A drone's arms are square tubes held between two hub plates. We need one block that clamps a tube at either of its two stations, 720 blocks a year.

Measured from the top of the lower plate, on the tube's centre line:
- The tube is 15 × 15 mm with 1.5 mm walls and lies on the plate. The upper plate's underside is at 17 mm.
- The lower plate is 2 mm thick and has two 7 mm holes at each station, 11.5 mm either side of the tube.
- Outer station: two M4 bolts pass through those holes, with flanged nuts or tapped hangers under the plate.
- Inner station: one M4 bolt passes down through the tube's middle.
- In a hard landing the tube pushes up at the outer station with 2.2 kN.
- The upper plate is 2 mm thick and 36 mm wide there. On it, under the two bolts' heads, lies a cap of 6061-T6, 12 × 32 mm and 5 mm thick over the tube.

The block must locate itself while the hub is still open, and the tube may not rattle.

A saddle over the tube does both jobs: it spaces the plates and grips the arm. It is 32 mm wide and 12 mm long, with a slot 15.1 mm wide. All three bolt holes are in every block, so one piece serves both stations.

The legs stop 0.2 mm short of the lower plate. The bolts therefore squeeze the tube before the block can seat. Above the tube 2 mm of metal remains, which can't carry the landing alone. Each side wall of the tube pushes up with 1.1 kN, 4.75 mm inside a bolt's axis, and so bends what lies above with 5.2 N m. Beside the middle bolt hole only 7.5 × 2 mm of web is left, which would see 1050 MPa, and 6061-T6 yields at about 275 MPa. The cap has no hole there, and its 12 × 5 mm takes the same moment at 105 MPa, so the outer station must never be bolted up without its cap.

Two pilots of 6.8 mm drop into the plate's 7 mm holes and hold the block in place during assembly. They are 1.5 mm long in a 2 mm plate, so the nuts bear on the plate and not on them.

Pilots, slot and holes must agree with each other, so they are milled from 6061 in one set-up from below. A second set-up only faces the top.

The model, in CadQuery:

```python
"""Root block. A saddle over the tube; its two pilots sit in the lower plate."""

import cadquery as cq

M4_HOLE = 4.5
ARM = 15
BLOCK_L, BLOCK_W, BLOCK_H = 12, 32, 17
NIP = 0.2  # the saddle's legs stop short of the plate, so that the bolts squeeze the tube
BOLT_Y = 11.5  # the clamp bolts, either side of the tube
PILOT_D, PILOT_H = 6.8, 1.5

block = (
    cq.Workplane("XY")
    .workplane(offset=NIP)
    .rect(BLOCK_L, BLOCK_W)
    .extrude(BLOCK_H - NIP)
    .edges("|Z")
    .fillet(3)
    .cut(cq.Workplane("XY").box(2 * BLOCK_L, ARM + 0.1, ARM, centered=(True, True, False)))
)

pilots = (
    cq.Workplane("XY")
    .workplane(offset=NIP)
    .pushPoints([(0, -BOLT_Y), (0, BOLT_Y)])
    .circle(PILOT_D / 2)
    .extrude(-(PILOT_H + NIP))
    .faces("<Z")
    .edges()
    .chamfer(0.3)
)

result = (
    block.union(pilots)
    .faces(">Z")
    .workplane(origin=(0, 0, 0))
    .pushPoints([(0, -BOLT_Y), (0, 0), (0, BOLT_Y)])
    .hole(M4_HOLE)
)
```
